Balls of 22 mm enter a slewing bearing through a 25 mm radial hole in its inner ring, which runs from the 265 mm bore to the 347 mm outside. This part closes that hole and carries the raceway across it. The race is a gothic arch of 11.5 mm radius on a 348 mm ball circle, centred on the hole. A 10 mm pin, parallel to the ring's axis, crosses the hole at 151 mm from the centre. Balls pass under up to 22 kN each, and they mustn't knock at the hole's edges. Rain and dust can reach the bore side, and the race is greased under pressure. A fitter must be able to take the part out again from the bore.

A joint in a loaded raceway chips at its edges, so this one isn't loaded: the groove across the plug has a radius of 11.7 mm and stands 0.2 mm behind the ring's race. Balls are guided over it while their neighbours carry the load.

The plug is turned from 42CrMo4, 24.95 mm across for a sliding fit, and hardened. It is 38 mm long and ends short of the ring's surface at both ends, so nothing sticks out toward the outer ring or the cables. The 10 mm cross hole is honed together with the ring's, and the plug stays pinned there while the race is ground, so the groove keeps its place.

Near the bore end, a groove 21.8 mm in diameter squeezes a 2 mm O-ring cord to 1.6. An M6 thread in the same end lets the fitter turn the plug into line and pull it out.

The part in CadQuery (millimetres):

```python
"""Filling plug. Closes the filling hole and guides the balls across it

Drawn in its place in the ring: Z is the ring's axis, the plug lies toward -Y, and the balls' centres run at z = MESH_Z.
"""

from math import radians, sin, sqrt
import cadquery as cq

MESH_Z = 52
PULLER_THREAD = (6, 1, 7, 9.5)
RACE_D = 348
BALL_D = 22
GROOVE_R, RACE_PLAY = 11.5, 0.02
ARCH = (GROOVE_R - BALL_D / 2 - RACE_PLAY) * sin(radians(45))  # each arc's centre lies so far off the ball's, both ways
PLUG_D = 24.95
PLUG_R = (133, 171)
PLUG_RELIEF = 0.2  # the plug's groove stands back, so that the balls pass it unloaded
PLUG_GROOVE = (21.8, 2.65, 3.5)
PIN_D = 10
PIN_R = 151


def raceway(side, radius=GROOVE_R):
    """Gothic arch section: side 1 cuts the outer ring, -1 the inner ring and this plug."""
    x = RACE_D / 2 - side * ARCH
    half = sqrt(radius**2 - ARCH**2)
    return (
        cq.Workplane("XZ")
        .moveTo(x - half, MESH_Z)
        .threePointArc((x, MESH_Z + radius - ARCH), (x + half, MESH_Z))
        .threePointArc((x, MESH_Z - radius + ARCH), (x - half, MESH_Z))
        .close()
    )


r, length, (floor, width, start) = PLUG_D / 2, PLUG_R[1] - PLUG_R[0], PLUG_GROOVE
plug = (
    cq.Workplane("XY", origin=(0, -PLUG_R[0], MESH_Z))
    .polyline([
        (0, 0), (r - 0.5, 0), (r, -0.5), (r, -start), (floor / 2, -start),
        (floor / 2, -start - width), (r, -start - width), (r, -length), (0, -length),
    ])
    .close()
    .revolve(360, (0, 0), (0, 1))
)
plug = plug.cut(raceway(-1, GROOVE_R + PLUG_RELIEF).revolve(360, (0, 0), (0, 1)))
plug = plug.cut(
    cq.Workplane("XY", origin=(0, -PIN_R, MESH_Z)).circle(PIN_D / 2).extrude(PLUG_D, both=True)
)

# to turn it and to draw it out
d, pitch, depth, drilled = PULLER_THREAD
puller = cq.Workplane("XZ", origin=(0, -PLUG_R[0], MESH_Z))
plug = plug.cut(puller.circle(d / 2).extrude(depth))
plug = plug.cut(puller.circle((d - pitch) / 2).extrude(drilled))

result = plug
```
